Under each side of a cargo carrier runs a fixed square tube, and from its front end a bar pulls out by hand. Design the bar.

From the fixed tube's front end:
- The tube is 27 × 27 mm inside and 555 mm long.
- A clamping knob with an M8 stud enters through one side wall at 13 mm.
- A 12 mm round sleeve crosses the tube at 503 mm and is the rear stop.
- Pushed in, the bar stands out by about 35 mm to give a grip.
- Travel is 380 mm. The bar must not come out while the knob is fitted, and must clamp anywhere between.
- One hand may press on the drawn-out tip with 200 N.
- Keep it light. It gets wet and dirty. 600 a year.

The knob can do two jobs. If its stud runs in a slot and presses on the bar's far wall, it clamps the bar and also keeps it captive, so no extra stop is needed.

The bar is a 533 mm length of 25 × 25 × 1.5 mm tube in 6061-T6, light and with 1 mm of room a side for dirt. Pushed in, its rear end meets the cross sleeve and 36 mm stands out in front. An 8.5 mm slot is milled in one side wall only, and its far end meets the stud after 380 mm. That leaves 117 mm inside the rail.

Fully out, 200 N at 416 mm gives 83 N m at the rail's mouth. The slot lies at mid-height of a side wall, where it costs little against a downward push, and the stress is about 85 MPa.

The model, in build123d:

```python
"""Rail extension. z runs to the rear from the bar's own front end, which stands 36 mm before the fixed tube's when pushed in."""

import math
from build123d import *

X = Vector(1, 0, 0)
Z = Vector(0, 0, 1)


def tan(angle):
    return math.tan(math.radians(angle))


EXTENSION_TRAVEL = 380
THIN25 = (25, 25, 1.5)
CRUSH_TUBE = (12, 1.5)
CLEAR = {3: 3.4, 4: 4.5, 5: 5.5, 6: 6.6, 8: 8.5, 10: 10.5, 12: 12.5}  # clearance holes
RAIL_KNOB_Y, RAIL_STOP_Y, EXTENSION_FRONT = -735, -245, -784  # places along the carrier; the fixed tube's front end is at -748


def box_tube(section, length, start=0, end=0):
    """Sawn tube along z; start and end are mitres across its width."""
    w, h, wall = section
    with BuildPart() as tube:
        with BuildSketch(Plane.XY.offset(-w)):
            RectangleRounded(w, h, wall + 1)
            RectangleRounded(w - 2 * wall, h - 2 * wall, 1, mode=Mode.SUBTRACT)
        extrude(amount=length + 2 * w)
        split(bisect_by=Plane((0, 0, 0), z_dir=(-tan(start), 0, 1)), keep=Keep.TOP)
        split(bisect_by=Plane((0, 0, length), z_dir=(-tan(end), 0, 1)), keep=Keep.BOTTOM)
    return tube.part


def slotted(tube, x, start, end, width, way):
    """The tube with a milled slot along it, in the wall that faces way."""
    with BuildPart() as milled:
        add(tube)
        with BuildSketch(Plane((x, 0, (start + end) / 2), Z, way)):
            SlotCenterToCenter(end - start, width)
        extrude(amount=40, mode=Mode.SUBTRACT)
    return milled.part


EXTENSION_SLOT = (RAIL_KNOB_Y - EXTENSION_FRONT - 1, RAIL_KNOB_Y - EXTENSION_FRONT + EXTENSION_TRAVEL - (CLEAR[8] - 8) / 2)

result = slotted(box_tube(THIN25, RAIL_STOP_Y - CRUSH_TUBE[0] / 2 - EXTENSION_FRONT), 0, *EXTENSION_SLOT, CLEAR[8], X)
```
